- The carrying handle of a lantern, also used to hang it from a hook.
- Datum: the pivot axis, through two 5 mm holes in opposite walls of a square chimney. The walls are 0.6 mm thick, with outside faces 20 mm from the centre.
- A cap 41.7 mm square tops the chimney, 11.5 mm above the axis. Leave at least 60 mm of clear height over it when the handle is up.
- Let go, the handle must drop to either side and lie on the roof, a 47° pyramid whose surface is 17.5 mm below the axis at 21 mm from the centre.
- Worst pull: 70 N upward at the middle, with no lasting bend.
- The ends must not come out of the holes. The chimney can be reached from above before its cap goes on.
- It gets painted in place, and must still swing.
- 20,000 a year.

Wire suits a loop that pivots in two holes. I use 4 mm mild steel, S235, bent on a wire former.

The loop has a centre-line radius of 40 mm, set 42 mm from the axis. That gives 76 mm between its sides and 68 mm over the cap. Each end carries 35 N, and the widest part of the loop lies 20.3 mm outside the middle of the wall's thickness: 710 N·mm, or 113 MPa. Wire of 3 mm would reach 268 MPa, past its yield of 235 MPa.

The legs splay by 25° and turn into the holes at elbows of 6 mm radius. The 1 mm of play in the holes leaves room for paint. The loop is bent slightly open, slipped over the chimney and closed at its crown. Jaws then flatten the ends to 6.7 × 2 mm, too wide for the holes. When dropped, the loop rests on the roof's hips about 41° below level.

CAD program (CadQuery, mm):

```python
"""Bail."""

from math import cos, pi, radians, sin, tan
import cadquery as cq

PINCH = 0.5                 # a flattened wire keeps this share of its thickness
WIRE = 4
LOOP_R, LOOP_AT = 40, 42    # centre line of the loop, and its centre from the pivot
LEG_ANGLE, ELBOW_R = 25, 6
GRIP_Y, TIP_FLAT = 19, 4    # from here inward the ends are flattened, wider than their holes


def step(point, length, angle):
    return point[0] + length * cos(radians(angle)), point[1] + length * sin(radians(angle))


LOOP_END = step((-LOOP_AT, 0), LOOP_R, 90 - LEG_ANGLE)
ELBOW = (0, LOOP_END[1] + LOOP_END[0] * tan(radians(LEG_ANGLE)))


def flattened(d, length):
    """The end of a wire along z: it spreads over half its diameter, then runs on flat, wide along x."""
    thick = PINCH * d
    x, y = pi * (d ** 2 - thick ** 2) / (8 * thick), thick / 2
    return (
        cq.Workplane("XY")
        .circle(d / 2)
        .workplane(offset=d / 2)
        # the slot starts at the corner next to the circle's own start point
        .moveTo(x, y)
        .lineTo(-x, y)
        .threePointArc((-x - y, 0), (-x, -y))
        .lineTo(x, -y)
        .threePointArc((x + y, 0), (x, y))
        .close()
        .loft()
        .faces(">Z").wires().toPending()
        .extrude(length)
    )


# the elbow's arc runs from bend_start to bend_end
bend = ELBOW_R * tan(radians(90 - LEG_ANGLE) / 2)
bend_start = (0, ELBOW[1] - bend)
bend_end = step(ELBOW, bend, 180 - LEG_ANGLE)

path = (
    cq.Workplane("XY")
    .moveTo(0, GRIP_Y)
    .lineTo(*bend_start)
    .tangentArcPoint(bend_end, relative=False)
    .lineTo(*LOOP_END)
    .threePointArc((-LOOP_AT - LOOP_R, 0), (LOOP_END[0], -LOOP_END[1]))
    .lineTo(bend_end[0], -bend_end[1])
    .tangentArcPoint((0, -bend_start[1]), relative=False)
    .lineTo(0, -GRIP_Y)
    .wire()
)
bail = cq.Workplane("XZ", origin=(0, GRIP_Y, 0)).circle(WIRE / 2).sweep(path)
for side in (1, -1):
    bail = bail.union(
        flattened(WIRE, TIP_FLAT)
        .rotate((0, 0, 0), (1, 0, 0), side * 90)
        .translate((0, side * GRIP_Y, 0))
    )

result = bail
```
